- Job: closes the rear of a relay socket, hangs it on a 35 mm rail with 1 mm lips, and backs its live parts.
- Datum, mm: x from mid-plane, y from the lower end, z from the rear.
- Rail: centred at y 38, front face at z 3.5. A latch takes the lower lip; this part takes the upper.
- Latch: body 8.3 wide; wings 10.6 wide, y 3.1 to 19, z 1.2 to 3.35; slides 2.2 toward y 0. Its spring, 3 in diameter and 10.5 long, starts at y 7, z 3.4.
- Housing: opening 14.1 x 74.6 from y 0.9; side windows 4 long at y 9.4 and 67, z 2.1 to 4.3.
- Contacts: undersides at z 21.5, x 0, y 37.9, 43.1, 48.3; 10 N each.
- Bars' rear faces: z 10.3 (left), 14.7 (right), 15.3 (coil).
- A live clamp guard dips to z 2.6 at x -3.75, y 73.6 to 74.5.
- M3 panel screw at y 30.9.
- V-0, 250 V; 500,000 yearly.

The part must insulate, snap and carry small loads, so I mould it in unfilled PA6 V0. A straight pull keeps the tool simple: windows through the plate let the mould form the rail hooks and the latch's lips without slides.

The rail recess is 35.4 mm long, with 1.5 mm of plate in front of the rail. Two hooks reach 1.5 mm behind the upper lip, with chamfered noses to lead them on. Four barbs stand 0.65 mm proud and catch in the housing's windows.

Three drafted posts end 0.1 mm under the contacts. At 10 N, a tip of about 2.9 x 1.1 mm sees 3 MPa. Ribs 1.2 mm thick support the bars, and some of them also stop the wires. A middle fin parts the left bar from the right.

The clamp guard dips into a closed, tapered pocket, which shuts it off from the rear. A skirt beside it lengthens the surface path to the side window.

The model, in FreeCAD:

```python
"""Base."""

import math

import FreeCAD as App
import Part
from FreeCAD import Vector

DRAFT = 0.5
SLOPE = math.tan(math.radians(DRAFT))
PLAY = 0.1
SIDES = (-1, 1)
HALF = 7.8
LENGTH = 76.4
END_WALL = 0.9
COLUMN = 3.75
NC_Y, TIER_RISE = 54.8, 8.4
NC_FACE, TIER_STEP = 61, 18.5
NO_Y, NO_FACE = NC_Y + TIER_RISE, NC_FACE - TIER_STEP
COM_Y, COM_FACE = NO_Y + TIER_RISE, NO_FACE - TIER_STEP
COIL_FACE = 29
WELL_DEPTH = 4
CELL_LEG = 3.55
BLADE_PITCH = 5.2
COM_BLADE = 37.9
NO_BLADE, NC_BLADE = COM_BLADE + BLADE_PITCH, COM_BLADE + 2 * BLADE_PITCH
BORE_Y = 30.9
FIXING_D = 3.4
WINDOW_Y, WINDOW_L, WINDOW_Z = (9.4, 67), 4, (2.1, 4.3)
RAIL_Y, RAIL_RECESS, RAIL_FLOOR, RAIL_SLOT, RAIL_REACH = 38, 35.4, 3.5, 1.2, 1.7
RAIL_LOW, RAIL_HIGH = RAIL_Y - RAIL_RECESS / 2, RAIL_Y + RAIL_RECESS / 2
CATCH_Z = RAIL_FLOOR - RAIL_SLOT
BASE_TOP, BASE_HALF, BASE_END, BASE_WALL = 5, 6.95, 1.1, 1.2
POST_HALF, RIB_Y = (1.6, 0.7), {"COM": (40.4, 67), "NO": (45.6, 58.2), "coil": (8.8, 24.9)}
GUSSET_L = 4.6
SKIRT_Y, SKIRT_TOP = 62, 9  # gives the COM cage over 5.5 of creepage to the side window
SUMP_Y, SUMP_W, SUMP_TAPER = (72.8, 74.85), 5.2, 6  # closed pocket for the COM cage's wire guard
BARB_Z, BARB_H, BARB_LAND = WINDOW_Z[0] + PLAY, 0.65, 0.5
HOOK_X, HOOK_LEAD = (1.2, 5.6), 1
LATCH_HALF = 4.15
LATCH_TRAVEL = 2.2
WING_HALF, WING_Y, WING_Z = 5.3, (END_WALL + LATCH_TRAVEL, 19), 1.2
LIP_Y, LIP_L, LIP_TOP, SLIDE_PLAY = (5.5, 15.7), 4.5, WING_Z - PLAY, 0.2
SPRING_D = 3
SPRING_FITTED = 10.5
SPRING_Y = 7
SPRING_ROOM = SPRING_D / 2 + PLAY
SPRING_SLACK = 0.5
SCREW_L = 9
HEAD_SEAT = WELL_DEPTH - PLAY
TONGUE_DEPTH = HEAD_SEAT + SCREW_L
CAGE_W = 5.4
CAGE_TRAVEL = 3.2
TOOTH_H = 0.2
GUARD_L = 4.3
RELAY_LEAF_Z = 21.5
BAR_T = 0.76
BAR_W = 4
TONGUE_W = 3.4
LANE_X = COLUMN - TONGUE_W / 2
RUN_Z = {"NC": 20.5, "NO": 15.5, "COM": COM_FACE - TONGUE_DEPTH, "coil": COIL_FACE - TONGUE_DEPTH}  # front faces
CAGE_FLOOR = -BAR_T - CAGE_TRAVEL - TOOTH_H  # its face, from the tongue's front face, with the cage open


def drafted(x0, x1, y0, y1, z0, z1, draft=DRAFT):
    """A block of these sizes at z0, which narrows by the draft toward z1."""
    x, y, height = abs(x1 - x0) / 2, abs(y1 - y0) / 2, abs(z1 - z0)
    inset = height * math.tan(math.radians(draft))
    # The wedge narrows along its own y, which is then turned up or down
    block = Part.makeWedge(-x, 0, -y, inset - y, inset - x, x, height, y, y - inset, x - inset)
    turn = App.Rotation(Vector(1, 0, 0), 90 if z1 > z0 else -90)
    block.Placement = App.Placement(Vector((x0 + x1) / 2, (y0 + y1) / 2, z0), turn)
    return block


def box(x0, x1, y0, y1, z0, z1):
    """A plain block between these faces."""
    return Part.makeBox(abs(x1 - x0), abs(y1 - y0), abs(z1 - z0), Vector(min(x0, x1), min(y0, y1), min(z0, z1)))


def prism(points, along):
    """The closed outline through these points, extruded along a vector."""
    return Part.Face(Part.makePolygon(points + points[:1])).extrude(along)


def base_windows():
    """Windows in the base's plate, over the rail hooks and the latch's lips."""
    hooks = [box(s * HOOK_X[0], s * HOOK_X[1], RAIL_HIGH - RAIL_REACH, RAIL_HIGH, CATCH_Z, BASE_TOP) for s in SIDES]
    lips = [drafted(s * (LATCH_HALF + PLAY), s * (WING_HALF + SLIDE_PLAY + PLAY), y - LIP_L / 2 - PLAY, y + LIP_L / 2 + PLAY, BASE_TOP, LIP_TOP) for s in SIDES for y in LIP_Y]
    return hooks + lips


def base_sump():
    """The pocket that the open COM cage's guard dips into, tapered to lead it in."""
    tip = RUN_Z["COM"] + CAGE_FLOOR - GUARD_L
    return drafted(-COLUMN - SUMP_W / 2, -COLUMN + SUMP_W / 2, SUMP_Y[0], SUMP_Y[1], BASE_TOP, tip - SLIDE_PLAY, SUMP_TAPER)


lower, upper = [drafted(-BASE_HALF, BASE_HALF, BASE_END, LENGTH - BASE_END, BARB_Z, z) for z in (0, BASE_TOP)]
base = lower.fuse(upper).removeSplitter()

# Rail recess, coring and the latch's channel
recesses = [drafted(-HALF, HALF, RAIL_LOW, RAIL_HIGH, 0, RAIL_FLOOR)]
for s, end in zip(SIDES, (SUMP_Y[0], LENGTH - BASE_END)):
    recesses.append(drafted(s * BASE_WALL / 2, s * (BASE_HALF - BASE_WALL), RAIL_HIGH + BASE_WALL, end - BASE_WALL, 0, RAIL_FLOOR))
recesses.append(drafted(-WING_HALF - SLIDE_PLAY, WING_HALF + SLIDE_PLAY, 0, WING_Y[1] + RAIL_FLOOR * SLOPE, 0, RAIL_FLOOR))
recesses.append(drafted(-LATCH_HALF - SLIDE_PLAY, LATCH_HALF + SLIDE_PLAY, 0, RAIL_Y, 0, RAIL_FLOOR))
for recess in recesses:
    base = base.cut(recess)

catches = []
for s in SIDES:
    catches += [box(s * (LATCH_HALF + SLIDE_PLAY), s * (WING_HALF + 2 * SLIDE_PLAY), y - LIP_L / 2, y + LIP_L / 2, 0, LIP_TOP) for y in LIP_Y]
    # Fixed hook for the rail's upper lip
    x, root, tip = s * HOOK_X[0], RAIL_HIGH + PLAY, RAIL_HIGH - RAIL_REACH
    hook = [Vector(x, root, 0), Vector(x, root, CATCH_Z), Vector(x, tip, CATCH_Z), Vector(x, tip, HOOK_LEAD), Vector(x, tip + HOOK_LEAD, 0)]
    catches.append(prism(hook, Vector(s * (HOOK_X[1] - HOOK_X[0]), 0, 0)))
    # Barbs
    for y in WINDOW_Y:
        root, tip = s * (BASE_HALF - PLAY), s * (BASE_HALF + BARB_H)
        start = y - WINDOW_L / 2 + SLIDE_PLAY
        barb = [Vector(root, start, BARB_Z), Vector(tip, start, BARB_Z), Vector(tip, start, BARB_Z + BARB_LAND), Vector(root, start, WINDOW_Z[1])]
        catches.append(prism(barb, Vector(0, WINDOW_L - 2 * SLIDE_PLAY, 0)))
base = base.multiFuse(catches).removeSplitter()

for window in base_windows():
    base = base.cut(window)
base = base.cut(box(-SPRING_ROOM, SPRING_ROOM, SPRING_Y, SPRING_Y + SPRING_FITTED + SPRING_SLACK, RAIL_FLOOR, BASE_TOP))
base = base.cut(Part.makeCylinder(FIXING_D / 2, BASE_TOP - RAIL_FLOOR, Vector(0, BORE_Y, RAIL_FLOOR)))

# Beside the COM cage: a skirt that overlaps the housing's wall, and the pocket for its guard
skirt = drafted(-BASE_HALF, -COLUMN - CAGE_W / 2, SKIRT_Y + PLAY, LENGTH - BASE_END, BARB_Z, SKIRT_TOP)
skirt = skirt.cut(box(-HALF, 0, 0, LENGTH, 0, RAIL_FLOOR))
base = base.fuse(skirt).removeSplitter()
base = base.cut(base_sump())

# The middle fin parts COM from NO; posts under the contacts bear the force of plugging in
under = {name: z - BAR_T - PLAY for name, z in RUN_Z.items()}
supports = []
for y0, y1, name in ((COM_BLADE, COM_Y - CELL_LEG, "COM"), (NO_BLADE, NO_Y - SLIDE_PLAY, "NO")):
    supports.append(drafted(-BASE_WALL / 2, BASE_WALL / 2, y0, y1, BASE_TOP, RUN_Z[name] - PLAY))
supports += [drafted(-POST_HALF[0], POST_HALF[0], y - POST_HALF[1], y + POST_HALF[1], BASE_TOP, RELAY_LEAF_Z - PLAY) for y in (COM_BLADE, NO_BLADE, NC_BLADE)]
# Ribs under the bars; at COM, A1 and A2 they also stop the wire
ribs = [(0, -1, y, "COM") for y in RIB_Y["COM"]] + [(0, 1, y, "NO") for y in RIB_Y["NO"]] + [(s * LANE_X, s, y, "coil") for s in SIDES for y in RIB_Y["coil"]]
for x, s, y, name in ribs:
    supports.append(drafted(x, s * (LANE_X + BAR_W), y - BASE_WALL / 2, y + BASE_WALL / 2, BASE_TOP, under[name]))
# Gussets behind the coil terminals' wire stops
stop = RIB_Y["coil"][0]
supports += [drafted(s * LANE_X, s * (LANE_X + BASE_WALL), stop, stop + GUSSET_L, BASE_TOP, under["coil"]) for s in SIDES]
base = base.multiFuse(supports).removeSplitter()

result = base
Part.show(result)
```
